- The last gear of a servo and the shaft that carries the horn; swings 180 degrees.
- Heights in mm from the lower bearing's underside.
- Lower bearing 6 × 12 × 3, from 0, its inner ring on a fixed journal. Upper bearing 6 × 10 × 2.5, from 6.9, its outer ring fixed; it is slipped on over the horn end.
- A 6 × 1 O-ring seals the shaft above it, up to 10.6.
- Driving pinion: 13 teeth, module 0.5, 20 degrees, shift +0.3, axis 11.5 away, teeth from 1.4 to 4.8. Ratio 2.54 : 1. A wheel 15.75 across turns above it from 4.8.
- Horn: 25-tooth parallel spline 5.95 across, ending at 15.5; M3 screw.
- A position sensor's soft coupling, 5.5 × 3.7 × 2.2, is gripped from below, at a known angle.
- 1.69 N m at stall; 84.5 N sideways at the horn.
- 100,000 a year.

Teeth, spline, bearing recess and sensor slot all have to line up in one strong piece. Metal injection moulding forms them together in case-hardening steel. Tapping, hardening of the teeth, grinding of the two bearing seats and nickel plating follow.

The 33-tooth wheel is 3.2 mm thick and takes 205 N. The lower bearing nests inside it, in a recess of 11.99 mm that grips the outer ring, and 1.48 mm of steel remains up to the tooth roots. A shallow relief above the seat keeps the gear off the inner ring.

Above the wheel the shaft is 6.7 mm, which clears the neighbouring wheel by about 0.27 and gives the upper bearing a shoulder. The journal is 5.99 mm and the spline 5.95, so that bearing slides on by hand.

A round-ended slot, 5.4 × 3.6 and 2.4 deep, squeezes the coupling by 0.1 each way. It can't be seen once the gear is turned over, so a dimple on top marks its direction.

The model, in FreeCAD:

```python
"""Output gear."""

import FreeCAD as App
import Part
from FreeCAD import Vector
from math import acos, cos, pi, radians, sin, tan

LEAD_IN = 0.3
MOULDED_PLAY = 0.03
OUTPUT_WHEEL = (0.5, 33, -0.3, 17.2, MOULDED_PLAY)
PRESSURE_ANGLE = 20
SPLINE_TEETH, SPLINE_D, SPLINE_ROOT, SPLINE_LAND = 25, 5.95, 5.3, 0.2  # standard 25-tooth servo horn spline, parallel
BEARING_BORE = 6
LOWER_D = 12
LOWER_W = 3
Z_LOWER_BEARING = 29.5
Z_UPPER_BEARING = 36.4
SEAT_D, SHAFT_D = LOWER_D - 0.01, BEARING_BORE - 0.01  # the lower bearing is pressed in by its outer ring; the upper one slides on by hand
HUB_D, Z_OUTPUT_WHEEL, OUTPUT_WHEEL_T, TOOTH_EDGE = 14, 30.7, 3.2, 0.3
COLLAR_D, Z_SPLINE, Z_TIP, TIP_EDGE, TIP_L = 6.7, 40.2, 45, 0.45, 0.7
HORN_THREAD, HORN_THREAD_DEEP, HORN_TAP_DRILL, HORN_DRILL_DEEP, HORN_SINK = 3, 6, 2.5, 7.3, 3.6  # M3 horn screw
RELIEF_D, RELIEF_DEEP, SLOT_L, SLOT_W, SLOT_DEEP = 10.6, 0.3, 5.4, 3.6, 2.4
MARK_X, MARK_D, MARK_DEEP = -6.2, 1.2, 0.3  # a dimple in line with the slot, by which the gear is clocked to the sensor's blade
UP = Vector(0, 0, 1)
DOWN = Vector(0, 0, -1)


def half_section(points):
    """The section of a round piece, from (radius, height) corners."""
    # drawn on the -X side, where the seam of the revolved piece falls in a tooth gap
    corners = [Vector(-r, 0, z) for r, z in points]
    return Part.Face(Part.makePolygon(corners + corners[:1]))


def lead_in(d, z, way, size=LEAD_IN):
    """The cone that breaks the mouth of a bore at height z, which runs up (1) or down (-1) from there."""
    return Part.makeCone(d / 2 + size, d / 2 - size, 2 * size, Vector(0, 0, z), Vector(0, 0, way))


def tooth_gaps(gear, z, height):
    """The space between and around the teeth; the first tooth points along +X."""
    module, teeth, shift, outside, thinning = gear
    pitch, pressure = module * teeth / 2, radians(PRESSURE_ANGLE)
    base, root, tip = pitch * cos(pressure), pitch + module * (shift - 1.25), outside / 2 + 0.01
    thickness = module * (pi / 2 + 2 * shift * tan(pressure)) - thinning

    def polar(r, a):
        return Vector(r * cos(a), r * sin(a), z)

    def flank(r, side, tooth):
        roll = acos(min(base / r, 1))
        half = thickness / (2 * pitch) + tan(pressure) - pressure - tan(roll) + roll
        return polar(r, 2 * pi * tooth / teeth + side * half)

    start = max(base, root + 0.35 * module)
    radii = (start, (start + tip) / 2, tip)
    edges = []
    for k in range(teeth):
        gap = (2 * k + 1) * pi / teeth
        for points in (
            [flank(r, -1, k) for r in radii],
            [flank(tip, -1, k), polar(tip, 2 * pi * k / teeth), flank(tip, 1, k)],
            [flank(r, 1, k) for r in reversed(radii)],
            [flank(start, 1, k), polar(root, gap), flank(start, -1, k + 1)],
        ):
            edges.append(Part.Arc(*points).toShape())
    toothed = Part.Face(Part.Wire(edges)).extrude(Vector(0, 0, height))
    return Part.makeCylinder(tip + 1, height, Vector(0, 0, z)).cut(toothed)


def output_section():
    """From the foot of the hub to the end of the spline, heights from the foot."""
    wheel, tip, spline, journal = Z_OUTPUT_WHEEL - Z_LOWER_BEARING, OUTPUT_WHEEL[3] / 2, SPLINE_D / 2, SHAFT_D / 2
    top, collar, end = wheel + OUTPUT_WHEEL_T, Z_UPPER_BEARING - Z_LOWER_BEARING, Z_TIP - Z_LOWER_BEARING
    return [(HUB_D / 2, 0), (HUB_D / 2, wheel), (tip - TOOTH_EDGE, wheel), (tip, wheel + TOOTH_EDGE), (tip, top - TOOTH_EDGE), (tip - TOOTH_EDGE, top),
            (COLLAR_D / 2, top), (COLLAR_D / 2, collar), (journal, collar),
            (journal, end - TIP_L), (spline - TIP_EDGE, end)]


def spline_outline(z):
    pitch, land = 2 * pi / SPLINE_TEETH, SPLINE_LAND / SPLINE_D
    tooth = ((SPLINE_D, -land), (SPLINE_D, land), (SPLINE_ROOT, pitch / 2 - land / 2), (SPLINE_ROOT, pitch / 2 + land / 2))
    points = [Vector(d / 2 * cos(k * pitch + a), d / 2 * sin(k * pitch + a), z) for k in range(SPLINE_TEETH) for d, a in tooth]
    return Part.Face(Part.makePolygon(points + points[:1]))


def slot_outline(length, width, z):
    x, r = (length - width) / 2, width / 2
    return Part.Face(Part.Wire([
        Part.LineSegment(Vector(-x, -r, z), Vector(x, -r, z)).toShape(),
        Part.Arc(Vector(x, -r, z), Vector(x + r, 0, z), Vector(x, r, z)).toShape(),
        Part.LineSegment(Vector(x, r, z), Vector(-x, r, z)).toShape(),
        Part.Arc(Vector(-x, r, z), Vector(-x - r, 0, z), Vector(-x, -r, z)).toShape(),
    ]))


wheel, foot, end = (z - Z_LOWER_BEARING for z in (Z_OUTPUT_WHEEL, Z_SPLINE, Z_TIP))
blank = Part.makeCylinder(OUTPUT_WHEEL[3], foot).fuse(spline_outline(foot).extrude(Vector(0, 0, end - foot)))
gear = half_section([(0, 0), *output_section(), (0, end)]).revolve(Vector(0, 0, 0), UP, 360).common(blank)
gear = gear.cut(Part.makeCylinder(SEAT_D / 2, LOWER_W))
gear = gear.cut(lead_in(SEAT_D, 0, 1))
gear = gear.cut(Part.makeCylinder(RELIEF_D / 2, LOWER_W + RELIEF_DEEP))

# takes the sensor coupling
slot_z = LOWER_W + RELIEF_DEEP
gear = gear.cut(slot_outline(SLOT_L, SLOT_W, slot_z).extrude(Vector(0, 0, SLOT_DEEP))).removeSplitter()
mouth = [e for e in gear.Edges if abs(e.CenterOfMass.z - slot_z) < 1e-4 and e.Length < 2 * SLOT_L]
gear = gear.makeChamfer(0.2, mouth)

gear = gear.cut(Part.makeCone(MARK_D / 2, MARK_D / 2 - MARK_DEEP, MARK_DEEP, Vector(MARK_X, 0, wheel + OUTPUT_WHEEL_T), DOWN))

tip = Vector(0, 0, end)
gear = gear.cut(Part.makeCylinder(HORN_THREAD / 2, HORN_THREAD_DEEP, tip, DOWN))
gear = gear.cut(Part.makeCone(HORN_SINK / 2, 0, HORN_SINK / 2, tip, DOWN))
gear = gear.cut(Part.makeCylinder(HORN_TAP_DRILL / 2, HORN_DRILL_DEEP, tip, DOWN))

gear = gear.cut(tooth_gaps(OUTPUT_WHEEL, wheel, OUTPUT_WHEEL_T))

result = gear.removeSplitter()
Part.show(result)
```
